We need 400,000 motor pinions a year for a cheap toy aircraft with four geared rotors. Heights are from the top of the motor can.

- Motor shaft: 0.8 mm steel, plain, 4.5 mm long above the can. It turns at up to 43,000 rpm and gives 1.6 mN m when stalled.
- The wheel: 30 teeth, module 0.3, 20° pressure angle, profile shift −0.3, thinned by 0.1 mm for backlash. Its teeth lie from 2.4 to 4.2 mm, on an axis 5.85 mm from the motor's.
- The motor must turn 3.33 times as fast as the wheel.
- The wheel is lowered into mesh from above, after the pinion is on its shaft.
- The housing's floor is at 1.0 mm. There is 5 mm of clear width round the shaft.
- Light grease, household dust.

The ratio asks for nine teeth. So few would be badly undercut at standard proportions. A profile shift of +0.3 strengthens them, and it matches the wheel's −0.3, so the centres stay at 5.85 mm. The tips keep a land of about 0.1 mm.

Nylon is moulded to shape, runs quietly and needs little grease. The load is small: 1.6 mN m / 1.35 mm = 1.2 N on the teeth at stall.

The bore is 0.75 mm, a press fit of 0.05 mm on the plain shaft. The pinion is 3.2 mm long, against 1.8 mm of wheel teeth, and the extra length gives the press fit more grip as the nylon creeps. About 0.6 mm of material remains between bore and tooth roots. Both ends of the bore have a lead-in. The upper ends of the teeth are bevelled, so the wheel finds its way into mesh.

The part in FreeCAD (millimetres):

```python
"""Pinion. Heights here count from the ground under the aircraft: the top of the motor can is at z = 23."""

import FreeCAD as App
import Part
from FreeCAD import Vector
from math import acos, cos, pi, radians, sin, tan

MODULE, PRESSURE_ANGLE, PROFILE_SHIFT, DEDENDUM = 0.3, 20, 0.3, 1.45
TOOTH_LEAD = 0.3
PINION_TEETH = 9
MOTOR_SHAFT_D = 0.8
PINION_BOTTOM, PINION_TOP = 24.2, 27.4
PINION_PRESS = 0.05


def turned(*points):
    """A solid of revolution about z from (radius, height) points."""
    corners = [Vector(r, 0, z) for r, z in points]
    face = Part.Face(Part.makePolygon(corners + corners[:1]))
    return face.revolve(Vector(0, 0, 0), Vector(0, 0, 1), 360)


def teeth(count, shift, thinned=0):
    """Involute spur teeth; the first one points along +x."""
    pitch_r, angle = MODULE * count / 2, radians(PRESSURE_ANGLE)
    base_r, tip_r, root_r = pitch_r * cos(angle), pitch_r + MODULE * (1 + shift), pitch_r - MODULE * (DEDENDUM - shift)
    involute = lambda a: tan(a) - a
    thick = MODULE * (pi / 2 + 2 * shift * tan(angle)) - thinned
    half = lambda r: thick / 2 / pitch_r + involute(angle) - involute(acos(min(base_r / r, 1)))
    low = max(base_r, root_r + 0.1)

    def at(r, way, n):
        a = 2 * pi * n / count + way * half(r)
        return Vector(r * cos(a), r * sin(a), 0)

    edges = []
    for k in range(count):
        edges += [
            Part.LineSegment(at(root_r, -1, k), at(low, -1, k)).toShape(),
            Part.Arc(at(low, -1, k), at((low + tip_r) / 2, -1, k), at(tip_r, -1, k)).toShape(),
            Part.LineSegment(at(tip_r, -1, k), at(tip_r, 1, k)).toShape(),
            Part.Arc(at(tip_r, 1, k), at((low + tip_r) / 2, 1, k), at(low, 1, k)).toShape(),
            Part.LineSegment(at(low, 1, k), at(root_r, 1, k)).toShape(),
            Part.LineSegment(at(root_r, 1, k), at(root_r, -1, (k + 1) % count)).toShape(),
        ]
    return Part.Face(Part.Wire(edges))


def tooth_lead(count, shift, end, way):
    """The ring that bevels a gear's teeth at the face end; the gear lies toward way."""
    tip_r = MODULE * (count / 2 + 1 + shift)
    return turned(
        (tip_r - 2 * TOOTH_LEAD, end - way * TOOTH_LEAD / 2),
        (tip_r + 1, end - way * TOOTH_LEAD / 2),
        (tip_r + 1, end + way * TOOTH_LEAD * 4 / 3),
        (tip_r + TOOTH_LEAD / 2, end + way * TOOTH_LEAD * 4 / 3),
    )


def make_pinion():
    r = (MOTOR_SHAFT_D - PINION_PRESS) / 2
    profile = teeth(PINION_TEETH, PROFILE_SHIFT).translated(Vector(0, 0, PINION_BOTTOM))
    pinion = profile.extrude(Vector(0, 0, PINION_TOP - PINION_BOTTOM))
    pinion = pinion.cut(tooth_lead(PINION_TEETH, PROFILE_SHIFT, PINION_TOP, -1))
    return pinion.cut(turned(
        (0, PINION_BOTTOM),
        (r + 0.15, PINION_BOTTOM),
        (r, PINION_BOTTOM + 0.3),
        (r, PINION_TOP - 0.3),
        (r + 0.15, PINION_TOP),
        (0, PINION_TOP),
    ))


result = make_pinion()
Part.show(result)
```
